Under the tank of a spraying vehicle, a 1.3 kg pump and a 0.2 kg strainer hang between two upright steel frame plates, and we need the piece that carries them. Measure x from the first plate's inner face and y from the vehicle's centre plane: the second plate is at x = 188. The strainer takes M4 screws at x = 34, y = −91 and −19, the pump at x = 147, y = −81 and +91; both must come off from below. A tank valve sits on the first plate at y = 92, 39 mm above the carrier's underside, and its nut and hose clip, within 45 mm of that plate, must be reached from underneath. Chain covers at y = ±108 need 7 mm of inward movement to come out. Expect mud, chemical drips and 5 g jolts; 60 a year.

Two light units hanging between two plates ask for little more than a flat sheet with threads in the right places. I laser cut it from 3 mm S235, so that it can be welded to both steel plates and coated with the frame. Three millimetres gives an M4 thread about four turns, and no loose nuts are needed above, where nobody can reach.

It is 188 mm long, to touch both plates, and stops at y = ±100, which leaves the chain covers 8 mm for their 7 mm of movement. The corner below the tank valve is cut away from y = −7 outward over the first 112 mm, so a spanner reaches the nut and the clip. That leaves an L: a 76 mm strip along the second plate for the pump, and a leaf to the first plate for the strainer. The inner corner has a 25 mm radius. The far pump screw carries about 32 N in a 5 g jolt, 41 mm from the weld, so stress is negligible.

The model, in CadQuery:

```python
"""Pump shelf. Between end plate (the first plate) and bulkhead (the second); it leaves the tank valve's nut and hose clip open from below.
Here x is measured from the vehicle's middle: the first plate's inner face is at x = -572, the second plate at x = -384. The underside is at z = 0."""

import cadquery as cq

AXLE_X = 477.5
CHEEK_END = 575
RIB_SPAN = 2 * (CHEEK_END - AXLE_X)
RIB_T = 3
LUG_X = CHEEK_END - RIB_SPAN + RIB_T
BULKHEAD_T = 5
BULKHEAD_X = LUG_X - (RIB_T + BULKHEAD_T) / 2
CASE_END = CHEEK_END - RIB_T
PLUMBING = {"Strainer": (60, 60, 40, (-538, -55)), "Pump": (160, 90, 70, (-425, 5))}  # they hang under their shelf, and come off from below
EAR = 6
SHELF_T = 3
SHELF_Y = 100


def ears_of(unit):
    """The two screws of a housed unit."""
    length, _, _, (x, y) = unit
    return [(x, y + way * (length / 2 + EAR)) for way in (-1, 1)]


back, side = PLUMBING["Pump"][3][0] - 35, PLUMBING["Strainer"][3][1] + 48
shelf = (
    cq.Workplane("XY")
    .polyline([(-CASE_END, -SHELF_Y), (-BULKHEAD_X - BULKHEAD_T, -SHELF_Y), (-BULKHEAD_X - BULKHEAD_T, SHELF_Y), (back, SHELF_Y), (back, side), (-CASE_END, side)])
    .close()
    .extrude(SHELF_T)
    .edges(cq.selectors.NearestToPointSelector((back, SHELF_Y, SHELF_T / 2)))
    .fillet(10)
    .edges(cq.selectors.NearestToPointSelector((back, side, SHELF_T / 2)))
    .fillet(25)
    .faces(">Z")
    .workplane(origin=(0, 0, 0))
    .pushPoints([p for unit in PLUMBING.values() for p in ears_of(unit)])
    .hole(4)
)

result = shelf
```
